The waist belt of a walking aid is clamped to a metal back frame by a plate on the wearer's side. This piece keeps that plate off the lower back.

Measured from the middle of the plate:

- Plate: 84 mm wide, 70 mm high, standing 1 mm proud of the belt's inner face.
- Four screw heads, 7.6 mm across and 2.2 mm high, stand on the plate 30 mm to each side, 25 mm above and below the middle.
- The belt is flat for about 75 mm to each side. Its lower edge is 40.6 mm down and its upper edge about 90 mm up.
- The screws must stay within reach of a key.
- The belt carries up to 1,050 N fore and aft for moments, about two fifths of that in walking.
- It is worn over clothing for hours.
- One a device, 100 devices a year.

The plate's edges and the screw heads are what would hurt, so the pad must overlap the first and stand above the second. It is cut from jersey-faced foam, 120 mm wide and 90 mm high, with 15 mm corners. That is 18 mm beyond the plate on each side.

Its centre lies 4.5 mm above the plate's, because the belt ends just below. The lower edge comes level with the belt's and still covers the plate by 5.5 mm.

The foam is 8 mm thick. Plate and heads together stand 3.2 mm proud, so the heads lie 4.8 mm below its face while nothing presses on it. Four 12 mm holes clear the heads and let a key in.

If the pad took the whole 1,050 N, it would press with 1,050 / 10,155 mm² = 103 kPa. Walking gives about 41 kPa. The peak is high for skin, so the belt beside the pad has to share it.

The foam must also keep more than 3.2 mm of its thickness under that peak, or the screw heads reach the back. A soft foam would go flat. The pad needs a firm closed-cell one that gives by no more than half at 103 kPa: 4 mm then stays, 0.8 mm above the heads.

Over the open holes that is not enough. 103 kPa is about the pull of a full vacuum, and flesh sags into a 12 mm hole by more than 0.8 mm, so at the peak the back still meets the heads. The screws must change to countersunk M4: their heads are 2.5 mm deep and lie flush in the plate, which is 3 mm thick. The holes in the pad stay, for the key.

The model, in OpenSCAD:

```openscad
// Lumbar pad. x runs across the back, y up, and z from the belt toward the wearer; the middle of the plate is at y = 73.

$fn = 96;

band_low = 35;
band_high = 120;
back_pad_t = 8;
belt_screws = [for (y = [48, 98], z = [-30, 30]) [y, z]];  // height and sideways place of each
lumbar_pad = [120, 90];

eps = 0.01;

module drill(points, d, z0, z1) {
    for (p = points)
        translate([p[0], p[1], z0 - eps])
            cylinder(d = d, h = z1 - z0 + 2 * eps);
}

difference() {
    translate([0, (band_low + band_high) / 2, 0])
        linear_extrude(back_pad_t)
            offset(r = 15)
                offset(delta = -15)
                    square(lumbar_pad, center = true);
    drill([for (s = belt_screws) [s[1], s[0]]], 12, 0, back_pad_t);
}
```
